Needed: the turning half of a lamp arm's elbow, 20,000 a year. It carries the outer arm and sits on a steel lower body 17 mm across. Heights are from the face between the two.

- It turns on a 9.45 mm steel stem that rises 5.3 mm.
- A spring stack, 11.8 mm across and 2.5 mm high when loaded, presses it down with 110 N. The stack lies round the stem, under a flange level with the stem's end. Spring and flange go in from above.
- The outer arm is a 10 mm tube with a 27-per-inch thread, centred at 9.5 mm. It is soldered in, and its end cut flush inside the body, before the spring goes in. Its weight gives 0.43 N m, and a sideways shove 4.9 N m.
- A 2 mm pin stands 1.8 mm out of the lower body, 6.6 mm from the axis. It must stop the arm 158 degrees to either side of the position where the tube lies over the pin. It then pushes with 777 N.
- Wires, 4.8 mm across, turn from stem to tube.
- A 1/2-40 plug with a 4 mm shank closes the top.

Everything goes in from above, so the body is a cup: a 12.1 mm bore, which clears the spring by 0.15 mm all round and is also the tapping size for the plug. It stops 2.8 mm short of the bearing face. That web is what the 5.3 mm stem leaves under the 2.5 mm spring stack.

Brass C360 runs greased on the steel stem in a reamed 9.5 mm hole. The body is turned from 17 mm bar, 19 mm high.

The stop is an arc groove, 2.2 mm wide and 2 mm deep, milled in the bearing face. At its end the pin presses with 777 / (2 × 1.8) = 216 MPa, so a much harder shove will dent it. Only 0.8 mm of web is left over the groove's inner edge.

The wide bore also leaves the tube just 2.45 mm of thread at its shortest. A 4.9 N m shove loads it to about 26 MPa, and solder locks it.

CAD program (OpenSCAD, mm):

```openscad
/*
Upper elbow. Built with its bearing face up, at z = 9.5, and fitted upside down.
The origin is at mid-height, on the tube's axis.
*/

$fn = 96;
eps = 0.01;

IPS = [10, 0.941];  // 1/8-27 IPS (NPSM) straight lamp pipe thread, major 9.91 to 10.08: tubes, nipples, socket cap
PLUG_THREAD = [12.7, 0.635];  // 1/2-40
BODY_D = 17;
BODY_H = 19;
EDGE = 0.4;
HALF = BODY_H / 2;
IPS_DRILL = 9.1;
DRILL_POINT = 118;
TAP_ROOM = 1.5;
TAP_THROUGH = 1;
PLUG_BORE = 12.1;
PLUG_TAP_L = 5;
PLUG_MOUTH = 14.4;
SEAT_D = 9.5;
SEAT_MOUTH = 10.1;
PIN_D = 2;
PIN_R = 6.6;
GROOVE_W = 2.2;
GROOVE_H = 2;
ELBOW_TRAVEL = 316;  // from folded on one side, through straight, to folded on the other
WEB = 2.8;

// A length of bar about z, with the tapped side hole for a tube or post on +x.
module knuckle(tap_end, height = BODY_H) {
    drill_end = tap_end - TAP_ROOM;
    difference() {
        hull() {
            cylinder(d = BODY_D - 2 * EDGE, h = height, center = true);
            cylinder(d = BODY_D, h = height - 2 * EDGE, center = true);
        }
        rotate([0, 90, 0])
            rotate_extrude()
                polygon([
                    [0, drill_end - IPS_DRILL / 2 / tan(DRILL_POINT / 2)],
                    [IPS_DRILL / 2, drill_end],
                    [IPS_DRILL / 2, tap_end],
                    [IPS[0] / 2, tap_end],
                    [IPS[0] / 2, BODY_D],
                    [0, BODY_D],
                ]);
    }
}

// The tapped wiring hole in a knuckle's lower end.
module plug_seat(depth) {
    translate([0, 0, -HALF])
        rotate_extrude()
            polygon([
                [0, -eps],
                [PLUG_MOUTH / 2, -eps],
                [PLUG_MOUTH / 2, 0],
                [PLUG_THREAD[0] / 2, (PLUG_MOUTH - PLUG_THREAD[0]) / 2],
                [PLUG_THREAD[0] / 2, PLUG_TAP_L],
                [PLUG_BORE / 2, PLUG_TAP_L],
                [PLUG_BORE / 2, depth],
                [0, depth],
            ]);
}

// The countersunk hole through the web, from the bearing face down.
module bearing_seat() {
    translate([0, 0, HALF])
        rotate_extrude()
            polygon([
                [0, -WEB - eps],
                [SEAT_D / 2, -WEB - eps],
                [SEAT_D / 2, -(SEAT_MOUTH - SEAT_D) / 2],
                [SEAT_MOUTH / 2, 0],
                [SEAT_MOUTH / 2, eps],
                [0, eps],
            ]);
}

// The angle from +x to the middle of each round end of a stop groove.
function groove_end(travel) =
    travel / 2 - (GROOVE_W - PIN_D) / 2 / PIN_R * 180 / PI;

function polar(r, a) = r * [cos(a), sin(a)];

module groove(travel) {
    end = groove_end(travel);
    inner = PIN_R - GROOVE_W / 2;
    outer = PIN_R + GROOVE_W / 2;
    steps = $fn / 2;

    translate([0, 0, HALF - GROOVE_H])
        linear_extrude(GROOVE_H + eps)
            polygon([
                for (i = [0:$fn]) polar(outer, end * (2 * i / $fn - 1)),
                for (i = [1:steps - 1])
                    polar(PIN_R, end) + polar(GROOVE_W / 2, end + 180 * i / steps),
                for (i = [0:$fn]) polar(inner, end * (1 - 2 * i / $fn)),
                for (i = [1:steps - 1])
                    polar(PIN_R, -end) + polar(GROOVE_W / 2, 180 - end + 180 * i / steps),
            ]);
}

plug_bore_l = BODY_H - WEB;
travel = ELBOW_TRAVEL;

difference() {
    knuckle(TAP_THROUGH);
    plug_seat(plug_bore_l);
    bearing_seat();
    groove(travel);
}
```
